This closes the cable box on a robot's base and carries its electrical sockets. Positions are from the centre of the box face, u across and v up.

- Box: face 160 × 112 with 10 mm corners, opening 136 × 88, M5 threads at 142 × 94. A gasket lies between.
- Main socket, outside, at v 20: needs a cut-out of 112 × 35 and M4 screws at 130 × 32.
- Cell holder, 58 × 32, at u −30, v −26: it must come out from outside with its own 85 × 44 hatch, held by two M4 screws 73 apart. The hatch has 17 mm corners, which clear the heads of the M5 screws.
- Circuit board, inside, at u 35, v −22: four M3 pillars at 47 × 25.

People push and pull a heavy latched plug here. The place is wet with spray, and IP54 applies. We build 300 a year.

Everything on this plate screws to it, and some of it from outside with the box shut, so loose nuts are out. I make the plate thick enough to tap: 4.76 mm has room for nearly seven turns of M4 thread and nine of M3. That thickness also keeps the plate stiff against the plug and flat on its gasket. These threads go right through to the wet side, so their screws and pillars go in with thread lock, which seals them too.

The outline follows the box face, 160 × 112 with 10 mm corners, and has four 5.5 mm holes. The socket window takes the given cut-out. The hatch window is 61 × 34, which passes the cell holder with 1 to 1.5 mm a side and leaves a 5 mm land for the hatch's gasket above and below. A web of 11.5 mm remains between the two windows.

S235 plate is laser-cut, tapped in a jig, tumbled so that no edge cuts a lead, and painted against the spray, with its threads plugged so that paint doesn't jam them.

Painted all over and set on rubber, the plate would have no sure earth, and the main socket carries motor phases fed from 540 V. So before painting, a ring of 10 mm is masked on the outside round the M5 hole at u 71, v −47, the farthest from socket and hatch. The screw's head bears on bare steel there and, through a thread in the box that is kept free of paint, earths the plate to the box. That bond is measured on the finished robot, and the edge of the head is then sealed with paint, as spray would rust the bare ring and spoil the bond.

CAD program (CadQuery, mm):

```python
"""Connector plate, seen from inside the box: x is u, y is v, and its outer face lies on z = 0.

BOX_Z, SOCKET_Z and the second figures of BOARD_AT and HOLDER_AT are heights above the floor; the box face has its centre at BOX_Z.
"""

import cadquery as cq

CLEAR = {3: 3.4, 4: 4.5, 5: 5.5, 6: 6.6, 8: 9, 10: 11, 12: 13.5, 16: 17.5}
PLATE = 4.76
BOX_W = 160
BOX_H = 112
BOX_Z = 130
SOCKET_Z, SOCKET_WINDOW, SOCKET_HOLES = 150, (112, 35), (130, 32)  # cut-out of a size 24B housing
BOARD_AT = (35, 108)
BOARD_HOLES = (47, 25)
HOLDER_AT = (-30, 104)
HATCH_WINDOW = (61, 34, 1.5)
HATCH_SCREWS = [(-36.5, 0), (36.5, 0)]


def centred(w, h, r, u=0, v=0):
    """A block as thick as the plate, with rounded corners, centred on (u, v)."""
    return (
        cq.Workplane("XY", origin=(u, v, 0))
        .rect(w, h)
        .extrude(PLATE)
        .edges("|Z")
        .fillet(r)
    )


socket = (0, SOCKET_Z - BOX_Z, PLATE)
board = (BOARD_AT[0], BOARD_AT[1] - BOX_Z, PLATE)
holder = (HOLDER_AT[0], HOLDER_AT[1] - BOX_Z, PLATE)

# Painted all over but for a ring of 10 on the outer face, round the M5 hole at (71, -47): the screw's head earths the plate there, and its edge is sealed with paint afterwards
result = (
    centred(BOX_W, BOX_H, 10)
    .cut(centred(*SOCKET_WINDOW, 3, *socket[:2]))
    .cut(centred(*HATCH_WINDOW, *holder[:2]))
    .faces(">Z").workplane(origin=(0, 0, PLATE))
    .rarray(BOX_W - 18, BOX_H - 18, 2, 2)
    .hole(CLEAR[5])
    # connector screws, M4
    .faces(">Z").workplane(origin=socket)
    .rarray(*SOCKET_HOLES, 2, 2)
    .hole(4)
    # board pillars, M3
    .faces(">Z").workplane(origin=board)
    .rarray(*BOARD_HOLES, 2, 2)
    .hole(3)
    # battery hatch, M4
    .faces(">Z").workplane(origin=holder)
    .pushPoints(HATCH_SCREWS)
    .hole(4)
)
```
